The dish is the fixed body of a cabinet door's swing handle. Heights count from the door's front face, places from the spindle's axis.

- Door: 2 to 4 mm; hole 22.5 mm with flats 20.1 on the axis; opening 46 mm round, flats 39.4, centred 107.5 below. Sealed to IP65 round both.
- Held by an M22 x 1.5 nut at 5 Nm, and two 3.5 mm screws, 16 either side of the lower opening's centre. The screws draw up a cap with its own seal, which closes that opening from behind.
- Spindle: flange seat 2.5 in front; journal 14.8 to 8 behind, with an O-ring; neck 12 beyond. Round the neck, a 16 mm shim and a wave washer press on a seat 11.4 behind with 90 N; the stop lug's 16.2 mm washer follows.
- A 45° stop lug, radius 8.2 to 9.9, from 9.2 to 18.5 behind, swings 90° from straight down; 5.5 Nm.
- Lever: 27 wide, ball head centred 11 in front, 139.5 long, back 6 in front. Its 22 mm lock socket passes through 97 below, with a 15.5 mm web that reaches to 124 below. Its 10.4 mm spring well, 134 below, ends 13.2 in front.
- Locked cam: radius 15, sideways, front face 6.5 behind.
- 50,000 a year.

One moulding in PA6-GF30 carries the bearing, stop, lock ledges and screw posts, so no joint between them can leak. The body is 165 x 48.5 x 13 mm, cored from behind.

The 28 mm pocket has a round end on the spindle's axis, in which the lever's ball head can tilt and turn. A rib stops the pressed lever 0.4 mm behind its locked place, so that the cam can pass the ledges. These start 11.5 mm from the middle and bear on the cam over 2.3 mm. A 40° funnel leads the socket into its 23 mm window.

The boss has flats 20 mm apart for the door's hole, which leave the thread on its corners only; two slides form it. Its notch spans 135°: the 45° lug plus the quarter turn. The stop face takes 5,500 / 9.05 = 608 N on about 15 mm², or 41 MPa.

A groove 1.3 mm deep holds a foam loop round each opening, and the land beside it limits the squeeze.

CAD program (CadQuery, mm):

```python
"""Dish."""

import math
import cadquery as cq

DRAFT, FINE_DRAFT = 1, 0.5
WALL = 2.5
ROOT_R = 0.5
PLAY = 0.2  # running fits
DOOR_T = 2  # thinnest door
DISH_L, DISH_W, DISH_H, DISH_R = 165, 48.5, 13, 5.5
SPINDLE_FROM_TOP = 25
DISH_Y = SPINDLE_FROM_TOP - DISH_L / 2
SKIRT_H, SKIRT_ROUND = 1, 2
POCKET_R, POCKET_RUN = 14, 117
RIM_W, RIM_ROUND = 2, 1
CORE_H, CORE_WALL, CORE_INSET = 8, 1.8, 2.6  # coring of the back
RIB_T, DISH_RIBS = 1.5, (0, -30, -84)
WINDOW_W, FUNNEL_H, FUNNEL, DRAIN_W = 23, 2, 40, 4  # the funnel (degrees) centres the folding lever
LEDGE_L, LEDGE_T = 17, 3.2  # the lock's cam catches behind it; for cams set at 90 degrees only
POST_X, POST_D, POST_H, PILOT_D = 16, 7, 9.5, 3.1  # for a door cut-out of 46 with flats 39.4
REST_GAP, SCALLOP_DEEP = 0.4, 1  # the lever presses in past its locked place, so that the cam always finds the ledge
GASKET_W = 2.5
GASKET_EDGE = 2.1
GASKET_BAR = -60
GASKET_R, GASKET_CORNER, GROOVE_DEEP, GROOVE_WALL = 1.5, 6, 1.3, 1
BOSS_D, BOSS_PITCH, BOSS_AF, BOSS_L = 22, 1.5, 20, 17.2  # M22 x 1.5 with four flats, for the quarter-turn cut-out 22.5 / 20.1
THREAD_ROOT = 20.3
BOSS_TURNS = 11
NOSE_D, NOSE_Z = 19, -18.2
BORE_D, BORE_END, BORE_CHAMFER, BORE_HAUNCH, RECESS_D = 15, -8.5, 0.5, 1, 16.4
STOP_T, LUG_H, LUG_ANGLE = 2.5, 9.3, 45  # the lug reaches past the recess, to where the neck's bearing backs the stop faces
LUG_GAP = 0.5  # the lug's tip runs free of the notch's floor
FACE_H = 20
HINGE_H = 11
LEVER_L = 139.5
LEVER_BACK = 5  # behind the hinge
TURN = 90
WELL_BOSS_D = 10.4
LOCK_Y = -97
LOCK_A = 30
CAM_T = 7
CAM_Z = FACE_H - LOCK_A
LEDGE_H = -CAM_Z - CAM_T / 2 - 0.05
PIVOT_FROM_END = 5.5
PIVOT_Y = PIVOT_FROM_END - LEVER_L
LEAD_IN = 0.8
NECK_D = 12  # its end backs stop washer and door cam
CAM_SEAT = -18.5
SQUARE_Z = CAM_SEAT + STOP_T
SHIM_D = 16
SHIM_T = 0.5
WAVE_H = 1.4
CLIP_T = 1
CLIP_LAND = 1.2
CLIP_Z = SQUARE_Z + CLIP_LAND
SEAT_Z = CLIP_Z + CLIP_T + 2 * SHIM_T + WAVE_H
CAP_Y = -107.5


def level(z):
    return cq.Workplane("XY", origin=(0, 0, z))


def edges_at(z):
    """Selects the edges whose centres lie at height z."""
    return cq.selectors.BoxSelector((-DISH_L, -DISH_L, z - 0.01), (DISH_L, DISH_L, z + 0.01))


def rounded_rect(width, length, y, r):
    return cq.Sketch().push([(0, y)]).rect(width, length).reset().vertices().fillet(r).reset()


def dish_outline(inset=0, corner=DISH_R):
    return rounded_rect(DISH_W - 2 * inset, DISH_L - 2 * inset, DISH_Y, corner - inset)


def pocket_outline(z, r):
    return level(z).center(0, -POCKET_RUN / 2).slot2D(POCKET_RUN + 2 * r, 2 * r, 90)


def mound(inset=0):
    """The dish's slopes, from its square foot to its round-ended rim."""
    r = POCKET_R + RIM_W - inset
    foot = dish_outline(inset)
    rim = rounded_rect(2 * r, POCKET_RUN + 2 * r, -POCKET_RUN / 2, r - 0.5)
    slopes = (
        level(0)
        .placeSketch(
            foot.moved(cq.Location(cq.Vector(0, 0, SKIRT_H))),
            rim.moved(cq.Location(cq.Vector(0, 0, DISH_H))),
        )
        .loft(ruled=True)
    )
    return slopes.union(level(0).placeSketch(foot).extrude(SKIRT_H))


def gasket_groove(grow=0):
    """One loop round each opening in the door."""
    lands = (
        level(0)
        .placeSketch(dish_outline(GASKET_EDGE + GASKET_W + grow, GASKET_EDGE + GASKET_CORNER))
        .extrude(GROOVE_DEEP)
        .cut(level(0).center(0, GASKET_BAR).rect(DISH_W, GASKET_W + 2 * grow).extrude(GROOVE_DEEP))
        .edges("|Z")
        .edges(cq.selectors.BoxSelector((-DISH_W, GASKET_BAR - GASKET_W, -1), (DISH_W, GASKET_BAR + GASKET_W, DISH_H)))
        .fillet(GASKET_R)
    )
    return (
        level(0)
        .placeSketch(dish_outline(GASKET_EDGE - grow, GASKET_EDGE + GASKET_CORNER))
        .extrude(GROOVE_DEEP)
        .cut(lands)
    )


def dish_coring():
    room = (
        level(0)
        .placeSketch(dish_outline(GASKET_EDGE + GASKET_W + GROOVE_WALL, GASKET_EDGE + GASKET_CORNER))
        .extrude(CORE_H, taper=DRAFT)
        .cut(pocket_outline(0, POCKET_R + CORE_WALL).extrude(CORE_H, taper=-DRAFT))
    )
    bars = [(GASKET_BAR, GASKET_W + 2 * GROOVE_WALL), (CAP_Y, POST_D + 0.2)]
    bars += [(y, RIB_T) for y in DISH_RIBS]
    for y, width in bars:
        room = room.cut(level(0).center(0, y).rect(DISH_W, width).extrude(CORE_H, taper=-DRAFT))
    return room.intersect(mound(CORE_INSET))


def lug_sweep(z, r, turn=0):
    """What the stop washer's lug passes over: it points down when the lever does."""
    last = LUG_ANGLE / 2 - 90
    first = last - LUG_ANGLE - turn
    start, middle, end = [
        (r * math.cos(math.radians(a)), r * math.sin(math.radians(a)))
        for a in (first, (first + last) / 2, last)
    ]
    return level(z).moveTo(0, 0).lineTo(*start).threePointArc(middle, end).close()


def stop_notch():
    """Ends the quarter turn. It leaves the shim's seat and the neck's bearing whole, and cuts the thread back to a groove, so that no feather stands."""
    floor = CAM_SEAT + LUG_H + LUG_GAP
    groove = (
        lug_sweep(floor, BOSS_D, TURN)
        .extrude(BOSS_PITCH / 3)
        .cut(level(floor).circle(THREAD_ROOT / 2 - 0.05).extrude(BOSS_PITCH / 3))
    )
    return (
        lug_sweep(floor, BOSS_D, TURN)
        .extrude(CAM_SEAT - floor, taper=-FINE_DRAFT)
        .union(groove)
        .cut(level(SEAT_Z).circle(SHIM_D / 2).extrude(LUG_H, taper=-FINE_DRAFT))
    )


def thread_grooves(root, flat, mouth, first, turns):
    """Whole turns of the M22 thread's groove, up from height first: flat wide at radius root, open at radius mouth."""
    wide = flat / 2 + abs(mouth - root) * math.tan(math.radians(30))
    helix = cq.Workplane(obj=cq.Wire.makeHelix(BOSS_PITCH, BOSS_PITCH, BOSS_D / 2))
    groove = (
        cq.Workplane("XZ")
        .polyline([(root, -flat / 2), (mouth, -wide), (mouth, wide), (root, flat / 2)])
        .close()
        .sweep(helix, isFrenet=True)
    )
    return [groove.translate((0, 0, first + k * BOSS_PITCH)) for k in range(turns)]


def boss():
    # The thread on the corners has its turns drawn, as the mould's slides form them
    barrel = (
        level(0)
        .circle(BOSS_D / 2)
        .extrude(-BOSS_L)
        .intersect(level(0).rect(BOSS_AF, BOSS_AF).extrude(-BOSS_L, taper=FINE_DRAFT))
    )
    for groove in thread_grooves(THREAD_ROOT / 2, BOSS_PITCH / 4, BOSS_D / 2 + 0.05, -DOOR_T - BOSS_TURNS * BOSS_PITCH, BOSS_TURNS):
        barrel = barrel.cut(groove)
    barrel = barrel.union(level(0).circle(NOSE_D / 2).extrude(NOSE_Z))
    # recess for wave washer and stop washer, and the notch that ends the quarter turn
    recess = level(SEAT_Z).circle(RECESS_D / 2).extrude(NOSE_Z - SEAT_Z, taper=-FINE_DRAFT)
    return barrel.cut(recess).cut(stop_notch())


dish = (
    mound()
    .edges(edges_at(SKIRT_H))
    .fillet(SKIRT_ROUND)
    .edges(">Z")
    .fillet(RIM_ROUND)
    .cut(pocket_outline(DISH_H, POCKET_R).extrude(WALL - DISH_H, taper=DRAFT))
    .edges(edges_at(WALL))
    .fillet(ROOT_R)
    .cut(dish_coring())
    .cut(gasket_groove(PLAY / 2))
)

# stop for the pressed lever, and room for its spring well
rest = (
    level(WALL)
    .center(0, GASKET_BAR)
    .rect(2 * POCKET_R + 1, WALL)
    .extrude(HINGE_H - LEVER_BACK - REST_GAP - WALL, taper=DRAFT)
)
dish = (
    dish.union(rest)
    .copyWorkplane(level(DISH_H))
    .pushPoints([(0, PIVOT_Y)])
    .hole(WELL_BOSS_D + 2, SCALLOP_DEEP)
)

# bearings for the spindle's journal and the stud's neck
bore = (
    level(BORE_END)
    .circle(BORE_D / 2)
    .extrude(WALL - BORE_END, taper=-FINE_DRAFT)
    .faces("<Z")
    .edges()
    .chamfer(BORE_HAUNCH)
)
dish = (
    dish.union(boss())
    .cut(bore)
    .copyWorkplane(level(WALL))
    .pushPoints([(0, 0)])
    .cskHole(NECK_D + PLAY, BORE_D + 2 * BORE_CHAMFER, 60)
)

# window for the lock with its funnel and drain, its ledges, and the posts for the cap's screws
window = (
    level(WALL - FUNNEL_H)
    .center(0, (LOCK_Y - POCKET_RUN) / 2)
    .slot2D(LOCK_Y + POCKET_RUN + WINDOW_W, WINDOW_W, 90)
    .extrude(FUNNEL_H - WALL)
)
funnel = (
    level(WALL - FUNNEL_H)
    .center(0, (LOCK_Y - POCKET_RUN) / 2)
    .slot2D(LOCK_Y + POCKET_RUN + WINDOW_W, WINDOW_W, 90)
    .extrude(FUNNEL_H, taper=-FUNNEL)
)
drain = (
    level(0)
    .center(0, 2 * PLAY - POCKET_RUN - POCKET_R)
    .box(DRAIN_W, DRAIN_W, WALL + ROOT_R, centered=(True, False, False))
)
ledges = (
    level(0)
    .center(0, CAP_Y + LEDGE_L / 2)
    .rarray(WINDOW_W + LEDGE_T, 1, 2, 1)
    .rect(LEDGE_T, LEDGE_L)
    .extrude(-LEDGE_H, taper=FINE_DRAFT)
    .edges("<Z")
    .edges("|Y")
    .filter(lambda e: abs(e.Center().x) < (WINDOW_W + LEDGE_T) / 2)
    .chamfer(LEAD_IN)
)
screws = [(-POST_X, CAP_Y), (POST_X, CAP_Y)]
posts = level(0).pushPoints(screws).circle(POST_D / 2).extrude(-POST_H, taper=DRAFT)
pilots = level(-POST_H).pushPoints(screws).circle(PILOT_D / 2).extrude(POST_H + CORE_H, taper=DRAFT)

result = dish.cut(window).cut(funnel).cut(drain).union(ledges).union(posts).cut(pilots)
```
